Our spraying drone lands on two skids of 18 mm aluminium tube. Each skid end needs a soft cover that meets the ground first. With a full tank the aircraft weighs 27 kg; reckon with 30 kg. Allow for twice that on landing, shared by four covers, so 147 N each.

Measured from the skid's open end, 184 mm of tube is free. There a nylon leg joint begins, which reaches 12 mm below the tube's axis. It should stay off the ground. The covers go on from the end, over a small chamfer, and will be glued. They lie in mud, wet crops and pesticide. Yearly need: 240.

What matters is the height between the ground and the hard leg joint. Foam tube, 34 mm outside on an 18 mm bore, puts 8 mm of foam under the skid. The joint then stands 5 mm clear, and the foam can give that much before nylon touches the ground.

The bore equals the tube's diameter, so the sleeve slides on snugly and the glue has contact all round. At 172 mm it covers nearly all the free tube, to spread the 147 N, and stops 12 mm short of the joint.

Foam tube only has to be cut to length, and all four covers are the same. I chose closed-cell foam, because open-cell foam would soak up water and pesticide; closed-cell foam takes them up only where cutting has opened its cells. How far the foam sinks in a hard landing must be tested with the chosen grade.

CAD program (CadQuery, mm):

```python
"""Skid sleeve, cut from closed-cell foam tube."""

import cadquery as cq

LEG_D = 18
FOAM_D, FOAM_L = 34, 172

bore = LEG_D
outside = FOAM_D
length = FOAM_L

result = cq.Workplane("XY").circle(outside / 2).circle(bore / 2).extrude(length)
```
